- Sits between a servomotor and a cast arm. It holds the bearing of a belt pulley and centres the motor.
- Datum: the motor's flange face; depths run into the arm.
- Arm: a recess 151 wide and 10 deep, then a 114.3 H7 bore to depth 23. Four M5 threads on a 133 circle in the recess floor.
- Motor: spigot 114.3, 4 high. Its flange must rest on the arm, not on this part.
- Bearing: 40 x 62 x 12, from depth 9 to 21, held both ways. A circlip on the pulley's hub, 46 across, turns just behind it.
- The pulley's rim begins at depth 28.
- Belt pull about 0.7 kN at peak, and its pretension. Dry and dusty when opened.
- It must come out again from the motor side. One per robot, 800 a year.

Everything here is concentric, so the part is turned, from 6061-T6. The loads are small for a 62 mm bearing seat.

A spigot of 114.2 enters the arm's bore and a 150 flange lies in the recess. The flange's back stands 0.2 mm below the motor face, so the motor seats on the arm. A recess of 114.3 in the back takes the motor's spigot.

The bearing goes in from the pulley side against a shoulder, and a circlip in a 65 mm groove keeps it there. The shoulder's bore is 56, which leaves 5 mm round the hub's circlip. The front ends at depth 26, 2 mm short of the pulley.

Four counterbores sink the M5 heads under the motor. Since the plate sits flush in its recess with nothing to grip, two M6 threads, 84 apart, take a puller.

The model, in build123d:

```python
"""Bearing plate. z is its axis and runs out of the arm, toward the motor. The motor's flange face is z = 265, so a depth is 265 - z."""

import math
from typing import NamedTuple
from build123d import *

PITCH = {3: 0.5, 4: 0.7, 5: 0.8, 6: 1, 8: 1.25, 10: 1.5, 12: 1.75, 16: 2, 20: 2.5, 24: 3}
CLEAR = {3: 3.4, 4: 4.5, 5: 5.5, 6: 6.6, 8: 9, 10: 11, 12: 13.5, 16: 17.5, 24: 26}
LEAD_IN = 1
SPIGOT = 0.1
CENTRE = ((0, 0),)


class Holes(NamedTuple):
    """Like holes in a face. kind: through, blind, reamed, blind reamed, tapped (blind) or tapped through."""
    name: str
    face: Plane
    spots: tuple
    d: float
    depth: float
    kind: str = "through"
    sink: tuple = (0, 0)  # counterbore: diameter, depth
    fine: float = 0  # pitch of a fine thread
    point: float = 140  # of the drill

    @property
    def pitch(self):
        return self.fine or PITCH[self.d]


class Pocket(NamedTuple):
    """A machined face or pocket with round corners, cleared from its floor up to a height."""
    name: str
    floor: Plane
    length: float
    width: float
    corner: float
    height: float
    spots: tuple = CENTRE


class Circlip(NamedTuple):
    """DIN 471 on a shaft, DIN 472 in a bore; rim is the diameter of its free edge."""
    groove: float
    rim: float
    thickness: float
    width: float  # of the groove


CIRCLIPS = {35: Circlip(33, 41, 1.5, 1.6), 40: Circlip(37.5, 46, 1.75, 1.85), 50: Circlip(47, 58, 2, 2.15), 62: Circlip(65, 54, 2, 2.15), 72: Circlip(75, 62, 2.5, 2.65)}


def clip_groove(d, face, way=1):
    """Diameter, from and to of the groove for a circlip that lies against a face."""
    return CIRCLIPS[d].groove, *sorted((face, face + way * CIRCLIPS[d].width))


def top(z, x=0, y=0):
    return Plane((x, y, z), (1, 0, 0), (0, 0, 1))


def tap_drill(d, fine=0):
    return round(d - (fine or PITCH[d]) + 0.001, 1)


def polar(radius, angle, about=(0, 0)):
    return about[0] + radius * math.cos(math.radians(angle)), about[1] + radius * math.sin(math.radians(angle))


def circle(d, count):
    return tuple(polar(d / 2, (k + 0.5) * 360 / count) for k in range(count))


def corners(length, width):
    return tuple((u * length / 2, v * width / 2) for u, v in ((1, 1), (-1, 1), (-1, -1), (1, -1)))


def pair(distance):
    return (-distance / 2, 0), (distance / 2, 0)


class Motor(NamedTuple):
    square: float
    body: float
    length: float
    cover: float  # where the brake and resolver cover begins
    spigot: float
    bolts: tuple
    shaft: float
    sockets: tuple  # power, resolver: the mouths
    out: tuple  # the way the plugs come out


WRIST_MOTOR = Motor(180, 179, 215, 182, 114.3, circle(200, 4), 30, ((-124, 18, -78), (-124, -16, -128)), (0, 0, 1))
MOTOR_SPIGOT = 4
ARM_REAR = 265
B61908 = (40, 62, 12)
PLATE_X, PLATE_FLANGE_D, PLATE_BOLTS = (ARM_REAR - 26, ARM_REAR - 10, ARM_REAR - 0.2), 150, circle(133, 4)  # front, shoulder, back: the bearing plate is sunk under the motor, and centres it
PLATE_RECESS_X = ARM_REAR - MOTOR_SPIGOT - 0.2
A5_BEARING_X = (PLATE_X[0] + 5, PLATE_X[0] + 5 + B61908[2])
BEARING_PLATE_STEPS = (((WRIST_MOTOR.spigot - SPIGOT, *PLATE_X[:2]), (PLATE_FLANGE_D, *PLATE_X[1:])),
                       ((B61908[1], PLATE_X[0], A5_BEARING_X[1]), (56, A5_BEARING_X[1], PLATE_RECESS_X), (WRIST_MOTOR.spigot, PLATE_RECESS_X, PLATE_X[2])))
PLATE_GROOVE = clip_groove(B61908[1], A5_BEARING_X[0], -1)
BEARING_PLATE_CUTS = Holes("Screws", top(PLATE_X[2]), PLATE_BOLTS, CLEAR[5], PLATE_X[2] - PLATE_X[1], sink=(10, 5.5)), Holes("Puller", top(PLATE_RECESS_X), pair(84), 6, PLATE_RECESS_X - PLATE_X[0], "tapped through")


def outline(points):
    """A closed face through corners (u, v, radius); each corner is rounded by its radius."""
    points = list(points)
    if sum(a[0] * b[1] - a[1] * b[0] for a, b in zip(points, points[1:] + points[:1])) < 0:
        points.reverse()
    spots, stations = [Vector(p[0], p[1]) for p in points], []
    for k, point in enumerate(points):
        here, radius = spots[k], point[2] if len(point) > 2 else 0
        back, on = (spots[k - 1] - here).normalized(), (spots[(k + 1) % len(spots)] - here).normalized()
        half = math.radians(back.get_angle(on)) / 2
        reach = radius / math.tan(half)
        stations.append((here + back * reach, here + (back + on).normalized() * (radius / math.sin(half) - radius), here + on * reach) if radius else (here,))
    edges = []
    for station, following in zip(stations, stations[1:] + stations[:1]):
        if len(station) > 1:
            edges.append(Edge.make_three_point_arc(*station))
        edges.append(Edge.make_line(station[-1], following[0]))
    return Face(Wire(edges))


def oblong(length, width, radius):
    return outline([(u, v, radius) for u, v in corners(length, width)])


def turned(section, at=Plane.XY, mode=Mode.ADD):
    """Revolves a section of (radius, height) about the normal of a plane."""
    revolve(at.location * (Plane.XZ.location * outline(section)), Axis(at.origin, at.z_dir), mode=mode)


def tube(outer, inner, start, end):
    return (inner / 2, start), (outer / 2, start), (outer / 2, end), (inner / 2, end)


def drill_depth(holes):
    """How deep the drill's full diameter goes."""
    return holes.depth + 3 * holes.pitch if holes.kind == "tapped" else holes.depth


def hole_section(holes):
    r, depth, (sink_d, sink_depth) = holes.d / 2, drill_depth(holes), holes.sink
    core = tap_drill(holes.d, holes.fine) / 2 if holes.kind == "tapped" else r
    mouth = [(sink_d / 2, 0.5), (sink_d / 2, -sink_depth), (r, -sink_depth)] if sink_d else [(r, 0.5)]
    thread = [(r, -holes.depth), (core, -holes.depth)] if holes.kind == "tapped" else []
    point = core * math.tan(math.radians(90 - holes.point / 2)) if holes.kind in ("tapped", "blind", "blind reamed") else 0
    return [(0, 0.5), *mouth, *thread, (core, -depth), (0, -depth - point)]


def cutter(feature):
    if isinstance(feature, Pocket):
        return Solid.extrude(oblong(feature.length, feature.width, feature.corner), (0, 0, feature.height))
    if isinstance(feature, Holes):
        section = hole_section(feature)
    else:
        r, high = feature.d / 2, feature.height
        mouth = [(r, high - LEAD_IN), (r + LEAD_IN, high)] if feature.fit else [(r, high)]
        section = [(feature.inner / 2, 0), (r, 0), *mouth, (feature.inner / 2, high)]
    return Solid.revolve(Plane.XZ.location * outline(section), 360, Axis.Z)


def machine(*features):
    """Cuts faces, seats and holes into the piece that is being built."""
    for drilled in (False, True):
        if tools := [f[1].location * Pos(u, v) * cutter(f) for f in features if isinstance(f, Holes) == drilled for u, v in f.spots]:
            add(tools, mode=Mode.SUBTRACT, clean=False)


def stepped(steps):
    """The section of a turned piece, with a lead-in on each outer and inner end."""
    outer, inner = ([(d / 2, z) for d, *ends in side for z in ends] for side in steps)
    c = LEAD_IN / 2
    for side, way in ((outer, -1), (inner, 1)):
        if side:
            (r0, z0), (r1, z1) = side[0], side[-1]
            side[:] = [(r0 + way * c, z0), (r0, z0 + c), *side[1:-1], (r1, z1 - c), (r1 + way * c, z1)]
    return outer + (inner[::-1] or [(0, outer[-1][1]), (0, outer[0][1])])


steps = BEARING_PLATE_STEPS
axis = Plane.XY
cuts = BEARING_PLATE_CUTS
grooves = ()
recesses = [PLATE_GROOVE]

with BuildPart() as piece:
    turned(stepped(steps), axis)
    for d, start, end in grooves:
        turned(tube(d + 20, d, start, end), axis, Mode.SUBTRACT)
    for d, start, end in recesses:
        turned(tube(d, 0, start, end), axis, Mode.SUBTRACT)
    machine(*cuts)

result = piece.part
```
